Stacked 90 mm high, these sheets form the iron of a twelve-coil motor stator, in which each tooth carries 1.33 mWb at up to 100 Hz and the ring behind it 0.77 mWb. The stack is shrunk into a Ø122.00 aluminium bore with at most 0.1 mm of grip, and a rotor of Ø72.6 turns inside it; a needle winds each coil through the slots' mouths over 0.5 mm liners. A Ø2.5 pin, whose tip is 58.7 mm from the axis, must slide along the stack and set its angle, and moulded end pieces locate by Ø2.9 pegs 57 mm from the axis, at 90°, 180° and 270° from that pin, whose radius scatters by about 0.2 mm; rotor sheets 66 mm across are wanted from the same steel, and the yearly need is 3.6 million.

Millions of thin sheets with alternating flux mean a progressive die and 0.5 mm M400-50A strip.

- **Tooth:** 11 mm wide, so 1.33 mWb / (11 × 90 mm) = 1.34 T.
- **Yoke:** 7.2 mm at its thinnest, behind the middle of a slot: 0.77 mWb / (7.2 × 90 mm) = 1.18 T. More depth would take room from the copper.
- **Bore:** Ø74, which leaves a 0.7 mm running gap. The disc that falls out is large enough for the 66 mm rotor sheet, so one strip makes both.
- **Rim:** Ø122.10 uses the whole 0.1 mm of grip.
- **Slot mouth:** 3 mm, for the winding needle.
- **Notch:** 2.9 mm wide and 2.6 mm deep, so the pin runs 0.25 mm clear of its floor.
- **Peg slots:** 3 mm wide and 3.6 mm long, along the radius. They hold the pegs sideways but let each sit 0.35 mm in or out. Notch and peg slots lie behind teeth, where the yoke is deeper.

CAD program (CadQuery, mm):

```python
"""Stator lamination. PEG_ANGLES count from +X; the notch for the pin lies at 90 degrees, on +Y."""

from math import cos, radians, sin
import cadquery as cq

SEAT_D = 122
SHEET_T = 0.5
SHRINK_FIT = 0.1  # the aluminium housing outgrows it at 92 C, so the stack is bonded in as well
STATOR_D, STATOR_BORE = SEAT_D + SHRINK_FIT, 74
TEETH, TOOTH_W, SHOE_BACK, YOKE_AT, SLOT_MOUTH = 12, 11, 39.4, 52, 3
HALF_PITCH = 180 / TEETH
PEG_PCD = 114
PEG_ANGLES = (0, 180, 270)
PEG_SLOT = (3.6, 3)  # radial, so that the pegs centre and clock an insulator however it has shrunk
NOTCH_W = 2.9
NOTCH_DEPTH = 2.6
LINER_T, LINER_R, SLOT_PLAY = 0.5, 0.3, 0.05
SLOT_R = LINER_R + LINER_T + SLOT_PLAY


def polar(r, angle):
    return r * cos(radians(angle)), r * sin(radians(angle))


def spun(point, angle):
    """A point turned about the axis."""
    c, s = polar(1, angle)
    return point[0] * c - point[1] * s, point[0] * s + point[1] * c


def beside_tooth(along, off):
    """A point of the slot that lies along x: so far along the tooth on its left, and so far off that tooth's middle."""
    return spun((along, -off), HALF_PITCH)


def slot_corners(mouth):
    """One slot along x; its mouth runs in to that radius."""
    shoe = beside_tooth((SHOE_BACK - TOOTH_W / 2 * sin(radians(HALF_PITCH))) / cos(radians(HALF_PITCH)), TOOTH_W / 2)
    left = [(mouth, SLOT_MOUTH / 2), (SHOE_BACK, SLOT_MOUTH / 2), shoe, beside_tooth(YOKE_AT, TOOTH_W / 2)]
    return [*left, (YOKE_AT / cos(radians(HALF_PITCH)), 0), *((x, -y) for x, y in left[::-1])]


slot = (
    cq.Workplane("XY")
    .polyline(slot_corners(STATOR_BORE / 2 - 1))
    .close()
    .extrude(SHEET_T)
)
# the corners at the yoke, then those of the tooth shoes
slot = slot.edges("|Z").filter(lambda e: e.Center().x > SHOE_BACK + 1).fillet(SLOT_R)
slot = slot.edges("|Z").filter(lambda e: abs(e.Center().x - SHOE_BACK) < 0.01).fillet(0.3)

peg_slot = cq.Workplane("XY").center(PEG_PCD / 2, 0).slot2D(*PEG_SLOT).extrude(SHEET_T)

notch = (
    cq.Workplane("XY")
    .box(NOTCH_W, NOTCH_DEPTH + 1, SHEET_T, centered=(True, False, False))
    .edges("|Z and <Y")
    .fillet(0.25)
    .translate((0, STATOR_D / 2 - NOTCH_DEPTH, 0))
)

sheet = cq.Workplane("XY").circle(STATOR_D / 2).circle(STATOR_BORE / 2).extrude(SHEET_T)
for k in range(TEETH):
    sheet = sheet.cut(slot.rotate((0, 0, 0), (0, 0, 1), (2 * k + 1) * HALF_PITCH))
for a in PEG_ANGLES:
    sheet = sheet.cut(peg_slot.rotate((0, 0, 0), (0, 0, 1), a))
sheet = sheet.cut(notch)

result = sheet
```
